- Holds the root of a quadcopter's rotor arm between two frame plates. Two of these parts face each other round the tube.
- Datum: the tube's axis is x, outward; z is up; x = 0 at the tube's cross hole.
- Tube: 16 mm outside, inner end at x = -12, with a reamed 3 mm hole along z through both walls.
- Plates: inner faces at z = ±14. M3 bolts pass through at x = ±7, y = ±11.5. The plates end at x = 11.3 in a straight edge 28 mm long.
- The arm is finished on the bench, with the clamp already tight on it, then slides in between the plates.
- Load: 13 N up at x = 175, so 2.3 N m. The tube may not turn or creep out.
- Room along the tube: x = -15 to 20.
- 400 a year.

Both halves can be the same piece if each takes either a screw's head or its nut. So the two screws at x = 0, y = ±11.5 get hexagonal pockets 5.8 mm across. These screws hold the tube before the plates do. A 0.8 mm gap between the halves lets them squeeze it.

A tapered peg, 3.06 mm at its root and 2.6 mm at its tip, wedges in the tube's 3 mm hole and stops turning without play.

The block is 22 mm long, and a 21 mm collar carries the grip 6 mm further out to shorten the free arm. A bevel on the inner end leads it between the plates. A pocket 3.5 mm deep saves weight and leaves 2.5 mm over the tube.

At 400 a year I print it in PA12 powder, lying on its plate face. The bolt holes are 3.4 mm, as printed holes shrink.

The part in FreeCAD (millimetres):

```python
"""Root clamp. One half; the tube's axis is x. The bevel at its inner end leads it in between the plates."""

import math

import FreeCAD as App
import Part
from FreeCAD import Vector

M3_PRINTED = 3.4
LEAD_IN = 0.5
SPLIT = 0.8  # between the halves of a clamp
PLATE_GAP = 28
TUBE_D = 16
ROOT_L = 22
ROOT_POST = 8
ROOT_PITCH, ROOT_COLLAR = (14, 23), (21, 6)
ROOT_PINCH, ROOT_SEAT, NUT_POCKET = [(0, side * ROOT_PITCH[1] / 2) for side in (1, -1)], 5, 5.8  # two screws of their own keep the halves on the arm
PEG_TIP = 2.6
PEG_ROOT = 3.06
PEG_H = 1.2
TO_X = App.Rotation(Vector(0, 1, 0), 90)


def outline(points):
    return Part.Face(Part.makePolygon(points + points[:1]))


def seat(body, place, d, depth, through=False):
    """Cuts a bore with a lead-in, down from a place on the piece's face."""
    r = d / 2
    far = [(r, LEAD_IN - depth), (r + LEAD_IN, -depth)] if through else [(r, -depth)]
    points = [(0, 0), (r + LEAD_IN, 0), (r, -LEAD_IN), *far, (0, -depth)]
    section = outline([Vector(x, 0, z) for x, z in points])
    bore = section.revolve(Vector(0, 0, 0), Vector(0, 0, 1), 360)
    return body.cut(bore.transformed(place.toMatrix()))


ROOT_HOLES = [(i * ROOT_PITCH[0] / 2, j * ROOT_PITCH[1] / 2) for i in (-1, 1) for j in (-1, 1)]


def peg(x):
    """Stands down into the tube's seat from above."""
    return Part.makeCone(PEG_TIP / 2, PEG_ROOT - PEG_TIP / 2, 2 * PEG_H, Vector(x, 0, TUBE_D / 2 - PEG_H))


# body, with a round post about each screw and square corners at the collar's end
z = SPLIT / 2
r = ROOT_POST / 2
end = ROOT_L / 2
post_x, post_y = ROOT_PITCH[0] / 2, ROOT_PITCH[1] / 2
notch_x = post_x / 2  # where neighbouring posts meet
notch_y = post_y + math.sqrt(r**2 - notch_x**2)
diagonal = r * math.sqrt(0.5)
upper = [
    Vector(-end, post_y, z),
    Vector(-post_x, post_y + r, z),
    Vector(-notch_x, notch_y, z),
    Vector(0, post_y + r, z),
    Vector(notch_x, notch_y, z),
    Vector(post_x - diagonal, post_y + diagonal, z),
    Vector(post_x, post_y + r, z),
]
lower = [Vector(p.x, -p.y, p.z) for p in reversed(upper)]
corners = [Vector(end, post_y + r, z), Vector(end, -post_y - r, z)]
edges = [Part.Arc(*upper[i:i + 3]).toShape() for i in (0, 2, 4)]
edges += Part.makePolygon([upper[-1], *corners, lower[0]]).Edges
edges += [Part.Arc(*lower[i:i + 3]).toShape() for i in (0, 2, 4)]
edges.append(Part.makeLine(lower[-1], upper[0]))
clamp = Part.Face(Part.Wire(edges)).extrude(Vector(0, 0, (PLATE_GAP - SPLIT) / 2))

# bevel
bevel = Part.makeBox(ROOT_POST, 2 * ROOT_PITCH[1], 3, Vector(-ROOT_POST / 2, -ROOT_PITCH[1], 0))
place = App.Placement(Vector(-ROOT_L / 2, 0, PLATE_GAP / 2 - 0.8), App.Rotation(Vector(0, 1, 0), -25))
clamp = clamp.cut(bevel.transformed(place.toMatrix()))

# collar
collar_r = ROOT_COLLAR[0] / 2
half_w = math.sqrt(collar_r**2 - z**2)
low, high = Vector(end, -half_w, z), Vector(end, half_w, z)
arc = Part.Arc(low, Vector(end, 0, collar_r), high).toShape()
collar = Part.Face(Part.Wire([arc, Part.makeLine(high, low)])).extrude(Vector(ROOT_COLLAR[1], 0, 0))
clamp = clamp.fuse(collar).removeSplitter()

place = App.Placement(Vector(ROOT_L / 2 + ROOT_COLLAR[1], 0, 0), TO_X)
clamp = seat(clamp, place, TUBE_D, ROOT_L + ROOT_COLLAR[1], through=True)
clamp = clamp.fuse(peg(0)).removeSplitter()

for x, y in ROOT_HOLES + ROOT_PINCH:
    clamp = clamp.cut(Part.makeCylinder(M3_PRINTED / 2, PLATE_GAP, Vector(x, y, 0)))

# takes a screw's head or its nut
corner_r = NUT_POCKET / 2 / math.cos(math.radians(30))
for x, y in ROOT_PINCH:
    angles = [math.radians(60 * i) for i in range(6)]
    hexagon = outline([Vector(x + corner_r * math.cos(a), y + corner_r * math.sin(a), ROOT_SEAT) for a in angles])
    clamp = clamp.cut(hexagon.extrude(Vector(0, 0, PLATE_GAP)))

# lightening pocket
pocket = Part.makeBox(15, 14, 3.5, Vector(-7.5, -7, PLATE_GAP / 2 - 3.5))
pocket = pocket.makeFillet(3, [e for e in pocket.Edges if e.BoundBox.ZLength > 1])
clamp = clamp.cut(pocket)

result = clamp.removeSplitter()
Part.show(result)
```
